Core of a two-jaw basket gripper, 300 a year. Datum: back face and tool axis; x is the jaws' direction.

Back: a neck with an 84 mm pilot enters 4 mm, held by four M5 screws on a 70 mm circle. Inside it sits a 52 mm actuator whose face belongs at 17 mm, with a 24 mm pilot and four M3 threads on a 44 mm circle. Its pinion points forward.

Front: two rails, 108 x 10 mm, lie along x at y = ±25, on a seat at 26 mm, each with four M3 screws 25 mm apart. Racks 90 mm long, reaching y = ±38.5 and lying 39 to 46 mm from the back, ride on them and must stop after 20 mm. A hollow cover closes the front at 42 mm: M3 screws at (±40, ±45), 3 mm dowels at (0, ±45), and a seal of 1.5 mm cord.

A carriage pulls or pushes its rail with up to 4.7 kN. A jaw passes 62 mm from the axis in x. Include an M6 x 0.75 thread for a vent. Hot fat, detergent.

Rails, actuator and cover must all be true to each other, so I mill one block of 6061 from front and rear, and anodise it. It is 120 x 96 x 42 mm, which leaves 2 mm to the passing jaw.

The front pocket is 110 x 79 mm and 16 mm deep. Its length does two jobs: it takes the 108 mm rails, and its end walls stop the 90 mm racks after exactly 20 mm, without separate stops.

Between pocket and actuator I leave a 9 mm wall. It backs the rails against the carriages' 4.7 kN and holds the actuator's pilot. The neck's and actuator's screws go in from the pocket with sunk heads, since the rails lie over some of them.

The seal's groove, 2 mm wide and 1.15 mm deep, runs round the pocket inside the cover screws, so those need no sealing. At the pocket's ends only 5 mm of wall is left, enough for that groove with 2 mm outside it. The vent's hole enters the actuator's bore from one side. Alone it would not serve the pocket, since the actuator's face and the screws close every other hole in the wall between. Washed down from 80 to 20 °C, air shut in there would lose 17% of its pressure, and could suck detergent in where the jaws pass the cover. So a 3 mm hole at (25.5, 9), drilled 12 mm deep from the pocket's floor, breaks into the side of the bore, and the pocket breathes through the 0.5 mm gap round the actuator.

The model, in build123d:

```python
"""Gripper body."""

import math
from collections import namedtuple
from build123d import *

LEAD = 0.5
PITCH = {2: 0.4, 2.5: 0.45, 3: 0.5, 4: 0.7, 5: 0.8, 6: 1, 8: 1.25, 10: 1.5, 12: 1.75, 14: 2}
CLEAR = {2: 2.4, 2.5: 2.9, 3: 3.4, 4: 4.5, 5: 5.5, 6: 6.6, 8: 9, 10: 11, 12: 13.5, 14: 15.5}
HEAD = {2: 3.8, 2.5: 4.5, 3: 5.5, 4: 7, 5: 8.5, 6: 10, 8: 13, 10: 16, 12: 18, 14: 21}
DRILL_POINT = 118
Bolts = namedtuple("Bolts", "count d length circle")
Holes = namedtuple("Holes", "places d depth tap thread bore bore_depth sink ream blind pitch", defaults=(0, 0, 0, 0, 0, False, False, 0))
CASE_PIN = 3
CASE_PIN_SUNK = 5
NECK_BORE = 53
NECK_PILOT = (84, 4)
BODY_SIZE = (120, 96, 42)
BODY_CORNER = 6
COVER_SCREWS = (80, 90)
NECK_SCREWS = Bolts(4, 5, 25, 70)
VENT_AT = (10, 11)
VENT_THREAD = (6, 0.75, 7)
BREATHER_AT, BREATHER = (25.5, 9), (3, 12)  # from the pocket's floor: diameter, depth
GEARMOTOR_PILOT = 24
GEARMOTOR_SCREWS = Bolts(4, 3, 10, 44)
MOTOR_WALL = 9
COVER_SCREW = Bolts(4, 3, 20, 0)
RAIL_Y = 25
RAIL_PITCH = 25
RAIL_SCREW = Bolts(4, 3, 10, 0)
RACK_LENGTH = 90
RACK_BACK = 13.5
JAW_STROKE = 20
POCKET_DEPTH = 16
POCKET_CORNER = 3.5
COVER_GROOVE = (1.15, 2)
POCKET_FLOOR = BODY_SIZE[2] - POCKET_DEPTH


def profile(*corners):
    """Half section for a revolve about z, from (diameter, z) or (diameter, z, chamfer)."""
    spots = [Vector(c[0] / 2, c[1]) for c in corners]
    points = []
    for k, (corner, spot) in enumerate(zip(corners, spots)):
        beside = (spots[k - 1], spots[(k + 1) % len(spots)])
        points += [spot + (other - spot).normalized() * corner[2] for other in beside] if len(corner) > 2 else [spot]
    with BuildSketch(Plane.XZ) as half:
        Polygon(*points, align=None)
    return half.sketch


def bolt_circle(bolts, z, back=False, start=None):
    """Places on a bolt circle; each one's z points out of the work."""
    start = 180 / bolts.count if start is None else start
    return [Rot(0, 0, start + k * 360 / bolts.count) * Pos(bolts.circle / 2, 0, z) * Rot(180 * back, 0, 0) for k in range(bolts.count)]


def tapped(places, d, thread, through=0):
    core = round(d - PITCH[d] + 0.01, 1)
    return Holes(places, core, through or thread + 3 * PITCH[d], tap=d, thread=through or thread, blind=not through)


def cleared(places, d, depth, sunk=0):
    return Holes(places, CLEAR[d], depth, bore=HEAD[d] + 1 if sunk else 0, bore_depth=sunk)


def reamed(places, d, depth):
    """A blind hole for a dowel that goes in so deep."""
    return Holes(places, d, depth + 1, ream=True, blind=True)


def hole_shape(h):
    """What one hole takes away, with its mouth at the origin."""
    point = h.d / 2 / math.tan(math.radians(DRILL_POINT / 2)) if h.blind else 0
    wide = h.tap or h.d
    mouth = [(h.bore, 1), (h.bore, -h.bore_depth), (wide, -h.bore_depth)] if h.bore else [(wide, 1)]
    if h.sink:
        mouth = [(h.sink + 4, 2), (wide, (wide - h.sink) / 2)]
    step = [(wide, -h.thread), (h.d, -h.thread)] if h.tap and h.blind else []
    with BuildPart() as shape:
        revolve(profile((0, mouth[0][1]), *mouth, *step, (h.d if h.blind else wide, -h.depth), (0, -h.depth - point)), Axis.Z)
    return shape.part


def drill(sets):
    for h in sets:
        shape = hole_shape(h)
        with Locations(*h.places):
            add(shape, mode=Mode.SUBTRACT)


POCKET = (RACK_LENGTH + JAW_STROKE, 2 * (RAIL_Y + RACK_BACK + 1))


def pocket_outline(grow=0):
    with BuildSketch() as outline:
        RectangleRounded(POCKET[0] + 2 * grow, POCKET[1] + 2 * grow, POCKET_CORNER + grow)
    return outline.sketch


def cover_seal_line(grow=0):
    return pocket_outline(COVER_GROOVE[1] + grow)


def groove(line, depth, width):
    """What a seal's groove takes from a face at z = 0."""
    with BuildPart() as cut:
        extrude(line(width / 2), -depth)
        extrude(line(-width / 2), -depth, mode=Mode.SUBTRACT)
    return cut.part


def cover_screws(z):
    return [Pos(i * COVER_SCREWS[0] / 2, k * COVER_SCREWS[1] / 2, z) for i in (-1, 1) for k in (-1, 1)]


def cover_dowels(z):
    return [Pos(0, k * COVER_SCREWS[1] / 2, z) for k in (-1, 1)]


def rail_screws(z):
    return [Pos((k - (RAIL_SCREW.count - 1) / 2) * RAIL_PITCH, 0, z) for k in range(RAIL_SCREW.count)]


def neck_screw_holes():
    return cleared(bolt_circle(NECK_SCREWS, POCKET_FLOOR), NECK_SCREWS.d, POCKET_FLOOR - NECK_PILOT[1], sunk=6)


def motor_screw_holes():
    return cleared(bolt_circle(GEARMOTOR_SCREWS, POCKET_FLOOR, start=0), GEARMOTOR_SCREWS.d, MOTOR_WALL, sunk=3.5)


def vent_hole():
    (d, pitch, _), wall = VENT_THREAD, (BODY_SIZE[1] - NECK_BORE) / 2 + 4
    return [Holes([Pos(VENT_AT[0], -BODY_SIZE[1] / 2, VENT_AT[1]) * Rot(90, 0, 0)], d - pitch, wall, tap=d, thread=10, blind=True, pitch=pitch)]


def breather_hole():
    """Breaks into the side of the vented bore, beside the actuator, so that the pocket breathes too."""
    return [Holes([Pos(*BREATHER_AT, POCKET_FLOOR)], *BREATHER, blind=True)]


def gripper_body_holes():
    top = BODY_SIZE[2]
    return [tapped(cover_screws(top), COVER_SCREW.d, 9), reamed(cover_dowels(top), CASE_PIN, CASE_PIN_SUNK), neck_screw_holes(), motor_screw_holes(),
            tapped([Pos(0, y) * p for y in (-RAIL_Y, RAIL_Y) for p in rail_screws(POCKET_FLOOR)], RAIL_SCREW.d, 6.5),
            Holes([Pos(0, 0, POCKET_FLOOR - MOTOR_WALL) * Rot(180, 0, 0)], GEARMOTOR_PILOT, MOTOR_WALL, ream=True)]


(pilot, deep), ceiling = NECK_PILOT, POCKET_FLOOR - MOTOR_WALL
with BuildPart() as part:
    with BuildSketch():
        RectangleRounded(*BODY_SIZE[:2], BODY_CORNER)
    extrude(amount=BODY_SIZE[2])
    extrude(Pos(0, 0, POCKET_FLOOR) * pocket_outline(), POCKET_DEPTH, mode=Mode.SUBTRACT)
    add(Pos(0, 0, BODY_SIZE[2]) * groove(cover_seal_line, *COVER_GROOVE), mode=Mode.SUBTRACT)
    revolve(profile((0, 0), (pilot, 0), (pilot, deep), (NECK_BORE, deep), (NECK_BORE, ceiling), (0, ceiling)), Axis.Z, mode=Mode.SUBTRACT)
    chamfer(part.faces().sort_by(Axis.Z)[0].inner_wires()[0].edges(), LEAD)
    drill(gripper_body_holes() + vent_hole() + breather_hole())

result = part.part
```
